One shaft swings the contacts of all three poles of a circuit breaker together through 55°, driven at the middle; 20,000 a year. Measured from the middle, it runs in 20.2 mm bores at ±57.5 and ±165 mm, must stay within ±173 mm, and carries steel levers with 20.1 mm bores at 0 and ±115 mm, in pairs astride links that hold it endways to within 1 mm, and one at −89 mm; each outer pole resists with up to 25 N·m, the opening spring on the lever at −89 mm with up to 6 N·m, and the poles must close together. With the contacts open, and angles taken from rearward, upward positive, switch plungers touch it at 135° between 19.4 and 40 mm on both sides and need about 2 mm of stroke as it turns, while 4 mm pins must stand out to 22 mm radius at −98°, 37 mm left, and at −165°, 37 mm right.

The bearings settle the diameter at 20 mm, so I check it for twist. With 25 N·m over the 115 mm between poles, and the opening spring's 6 N·m over 89 mm of them, it turns 0.16°, or 0.11 mm at a 40 mm lever, and the poles close practically together. Shear is 20 MPa in the plain bar, which leaves plenty for the cross holes.

The levers are welded on, so I choose mild steel: bright bar, sawn to 343 mm. That leaves 1.5 mm at each end, and the paired levers, astride their links, keep the shaft in place.

The switches need no separate cams. Flats milled 2 mm deep, over the 20.6 mm that each pair of switches covers, let the plungers out with the contacts open. Each flat spans 37° either side of its middle, so a 55° swing brings the plungers onto the full radius.

Two cross holes are reamed 0.02 mm under size and hold the 4 mm pins by press fit. Zinc plating follows the welding.

The model, in CadQuery:

```python
"""Pole shaft, with the contacts open. Z runs along it to the right, from its middle; X points to the switch plungers, at 135 degrees."""

import cadquery as cq

SIDES = (-1, 1)
ANCHOR_D = 4  # pins that stand out of the shaft
DOWEL_FIT = 0.02  # dowels are pressed into holes reamed this much under size
ANCHOR_HOLE = ANCHOR_D - DOWEL_FIT
SHAFT_D = 20
CASE_HALF = 173
FRAME_IN = 40
FLAG_ARM_X = -37
FLAG_DRIVER = -98
LOCK_DRIVER = -165
SWITCH_ANGLE = 135
SWITCH_FLAT = 8
SWITCH_T = 10.3


def flat_on(height, start, end):
    """Mills a flat on a shaft, at that x."""
    return cq.Workplane("XY", origin=(height, 0, start)).box(
        SHAFT_D, 2 * SHAFT_D, end - start, centered=(False, True, False)
    )


SWITCH_CAMS = [sorted((s * FRAME_IN, s * (FRAME_IN - 2 * SWITCH_T))) for s in SIDES]

shaft = cq.Workplane("XY").circle(SHAFT_D / 2).extrude(CASE_HALF - 1.5, both=True)
for cam in SWITCH_CAMS:
    shaft = shaft.cut(flat_on(SWITCH_FLAT, *cam))
for x, angle in ((FLAG_ARM_X, FLAG_DRIVER), (-FLAG_ARM_X, LOCK_DRIVER)):
    anchor_hole = (
        cq.Workplane("YZ", origin=(0, 0, x))
        .circle(ANCHOR_HOLE / 2)
        .extrude(SHAFT_D, both=True)
        .rotate((0, 0, 0), (0, 0, 1), angle - SWITCH_ANGLE)
    )
    shaft = shaft.cut(anchor_hole)

result = shaft
```
